- Softens the blow when a robot's shoulder reaches its mechanical stop. One pad sits on each end of a steel sector; a rib on the moving arm strikes it squarely.
- Datum: shoulder axis, and the flange that the sector stands on.
- Sector's end face: radius 93 to 120 mm, 33 mm high.
- Room: a groove from radius 91 to 122.5 mm, 34.5 mm high. Screw heads 8 mm high stand on its floor, one of them partly under each pad.
- The rib's face covers the whole pad.
- Load: the drive's peak of 1,960 N m held on one pad; 575 N m when the arm rests on it.
- Changed after a crash, with hand tools.
- 300 a year.

The pad must give way, yet hold the drive's full torque. Polyurethane of 95 Shore A does both, and a block sawn from bar needs no mould.

It is 26 mm wide, nearly the width of the sector's face, and 23 mm high. Set flush with the sector's top, its underside lies 2 mm over the screw heads. At a radius of 106 mm the peak torque presses with 18.5 kN. Over 520 mm², the face less its screw hole, that is 36 MPa. The resting arm presses with about 10 MPa.

It is 25 mm thick. One M5 screw holds it, in a counterbore 18 mm deep, so 7 mm of pad is clamped. The head then lies 13 mm below the face, and the rib can't strike steel until the pad is squeezed to half.

The part in CadQuery (millimetres):

```python
"""Stop pad. Its back, which lies on the sector's end face, is z = 0, and z runs toward the rib; x is its width, along the radius, and y its height.
The origin is the middle of the back, 106 mm from the shoulder axis and 21.5 mm above the flange."""

import cadquery as cq

CLEAR = {3: 3.4, 4: 4.5, 5: 5.5, 6: 6.6, 8: 9, 10: 11, 12: 13.5, 16: 18}
SINK = {3: 6.5, 4: 8, 5: 10, 6: 11, 8: 15, 10: 18}

pad = (26, 23, 25)
pad_screw = (5, 16)
pad_sink = 18

# The screw's head lies half the block's thickness under its face.
result = (
    cq.Workplane("XY")
    .box(*pad, centered=(True, True, False))
    .faces(">Z")
    .workplane()
    .cboreHole(CLEAR[pad_screw[0]], SINK[pad_screw[0]], pad_sink)
)
```
